The middle of a servo motor's case holds the wound stator and joins the front flange to the rear housing. Depths run from its front face.
- Stator: steel ring, 54.09 mm outside, 36 long, from depth 14. Hold it against 3.8 N m up to 115 °C and lead about 60 W to the flange.
- Spigots with O-rings enter both ends, 4 long: 52.97 diameter in front, 53.97 behind. The rear joint is at 65.
- Four M3 screws enter each end by up to 8.5, on a 63 circle, 32° from the receptacle side and every 90°.
- Power receptacle: seat 30 from the axis, centre at 55; M2 screws 11.5 to either side. Its 8.4 x 2.2 tongue enters at 59.4, offset 1.4. An M3 earth screw sits at 52.2, offset −4.9, and a 1.8 sleeve at 56.6, offset −5.6.
- Mounting screws on a 70 circle at 45° need 9 mm lanes alongside.
- IP67; 30,000 a year.

The section is the same over all 65 mm, so I extrude it in 6063-T6, which conducts heat well and needs no draft. It is sawn, bored, drilled and anodised; bore, end faces and the earth screw's spot stay bare, so that the metal parts are earthed.

The outside is a 60 mm square. Each corner is hollowed to a 5 mm radius about its mounting screw, which gives the 9 mm lane and still leaves 3 mm to the bore. The lobes beside the hollows carry the M3 threads, 10 deep.

The bore is 54, so the stator has 0.09 of interference. Aluminium outgrows steel by 54 × 11e-6 × 95 = 0.06 at 115 °C, and 0.03 still grips. Heated by 180 K, the bore opens by 0.22 for assembly. In front it steps down to 53, and this shoulder at depth 14 places the stack; a small undercut keeps the corner clear.

The tongue passes a 10.5 x 3.5 window. The M2 holes are blind, so they do not leak.

The model, in CadQuery:

```python
"""Stator frame. Its front face lies at z = 0, and X points to the receptacle.

A size that ends in _AT is a depth behind the motor's mounting face, which lies 8 further forward.
"""

import math
import cadquery as cq

SQUARE = 60
FRAME_AT = 8
HOUSING_AT = 73
BOLT_CIRCLE = 70
HOLLOW_R, LOBE_R = 5, 2.5  # each corner is relieved about its mounting hole
RELIEF = BOLT_CIRCLE / 2 * math.cos(math.radians(45)) - HOLLOW_R
SCREW_CIRCLE = 63
TIE_ANGLE = 32
LEAD_IN = 0.5
PITCH = {2: 0.4, 3: 0.5}
DRILL_POINT = 140
FRAME_L = HOUSING_AT - FRAME_AT
TROUGH_DEPTH, TROUGH_FLOOR, TROUGH_W = 0.5, 22, 30
FRAME_BORE, STATOR_D, UNDERCUT_W, UNDERCUT_DEPTH = 53, 54, 1, 0.3
FRAME_THREAD, FRAME_DRILL = 10, 12
STACK_AT = 22
POWER_AT = 63
POWER_Y = 0
POWER_SCREW = 11.5
POWER_PITCH = 2.8
POWER_WINDOW = (10.5, 3.5)
POWER_JOG = 4.4
EARTH_SCREW = (-4.9, -2.8)
EARTH_SLEEVE = (-5.6, 1.6)
SLEEVE_HOLE = 2
M2_THREAD_L, M2_DRILL = 3.6, 4.2


def tan(degrees):
    return math.tan(math.radians(degrees))


def polar(radius, degrees):
    return radius * math.cos(math.radians(degrees)), radius * math.sin(math.radians(degrees))


def circle_of(diameter, count, start):
    return [polar(diameter / 2, start + k * 360 / count) for k in range(count)]


def side(x, y, z):
    """A face on the receptacles' side: its X lies across the motor, its Y along it."""
    return cq.Plane(origin=(x, y, z), xDir=(0, 1, 0), normal=(1, 0, 0))


TIES = circle_of(SCREW_CIRCLE, 4, TIE_ANGLE)
POWER_SCREWS = [(POWER_SCREW, 0), (-POWER_SCREW, 0)]
EARTH_PIN, *POWER_PINS = [((k - 1.5) * POWER_PITCH, 0) for k in range(4)]  # earth, U, V, W


def turned(points):
    """A round piece about Z, from the (radius, z) corners of its half section."""
    return cq.Workplane("XZ").polyline(points).close().revolve(360, (0, 0, 0), (0, 1, 0))


def reach(edge):
    """How far an upright edge lies from the axis, along X or Y."""
    return max(abs(edge.Center().x), abs(edge.Center().y))


def body(length):
    """The square with relieved corners."""
    return (
        cq.Workplane("XY")
        .rect(SQUARE, 2 * RELIEF)
        .extrude(length)
        .union(cq.Workplane("XY").rect(2 * RELIEF, SQUARE).extrude(length))
        .edges("|Z").filter(lambda e: reach(e) < RELIEF + 1)
        .fillet(HOLLOW_R)
        .edges("|Z").filter(lambda e: reach(e) > SQUARE / 2 - 0.01)
        .fillet(LOBE_R)
    )


def tapped(d, thread, drilled):
    """A blind tapped hole that goes down from the origin."""
    core = (d - PITCH[d]) / 2
    return turned([(0, 0), (d / 2, 0), (d / 2, -thread), (core, -thread), (core, -drilled), (0, -drilled - core / tan(DRILL_POINT / 2))])


top, floor = SQUARE / 2, SQUARE / 2 - TROUGH_DEPTH
trough = (
    cq.Workplane("XY")
    .polyline([(-TROUGH_W / 2, top), (-TROUGH_FLOOR / 2, floor), (TROUGH_FLOOR / 2, floor), (TROUGH_W / 2, top)])
    .close()
    .extrude(FRAME_L)
)

front, seat, shoulder = FRAME_BORE / 2, STATOR_D / 2, STACK_AT - FRAME_AT
bore = turned([(0, 0), (front + LEAD_IN, 0), (front, 2 * LEAD_IN), (front, shoulder), (seat + UNDERCUT_DEPTH, shoulder),
               (seat + UNDERCUT_DEPTH, shoulder + UNDERCUT_W), (seat, shoulder + UNDERCUT_W), (seat, FRAME_L - 2 * LEAD_IN), (seat + LEAD_IN, FRAME_L), (0, FRAME_L)])

frame = body(FRAME_L).cut(trough).cut(trough.rotate((0, 0, 0), (0, 0, 1), 180)).cut(bore)

tie_hole = tapped(3, FRAME_THREAD, FRAME_DRILL)
for x, y in TIES:
    frame = frame.cut(tie_hole.rotate((0, 0, 0), (1, 0, 0), 180).translate((x, y, 0)))
    frame = frame.cut(tie_hole.translate((x, y, FRAME_L)))

seat_face = side(SQUARE / 2, POWER_Y, POWER_AT - FRAME_AT)
window = cq.Workplane(seat_face).pushPoints([(POWER_PINS[1][0], POWER_JOG)]).slot2D(*POWER_WINDOW).extrude(-SQUARE / 8)
earth_screw = cq.Workplane(seat_face).pushPoints([EARTH_SCREW]).circle(3 / 2).extrude(-SQUARE / 8)
earth_sleeve = cq.Workplane(seat_face).pushPoints([EARTH_SLEEVE]).circle(SLEEVE_HOLE / 2).extrude(-SQUARE / 8)
frame = frame.cut(window).cut(earth_screw).cut(earth_sleeve)

power_hole = tapped(2, M2_THREAD_L, M2_DRILL).rotate((0, 0, 0), (0, 1, 0), 90)
for x, y in POWER_SCREWS:
    frame = frame.cut(power_hole.translate(seat_face.toWorldCoords((x, y, 0))))

result = frame
```
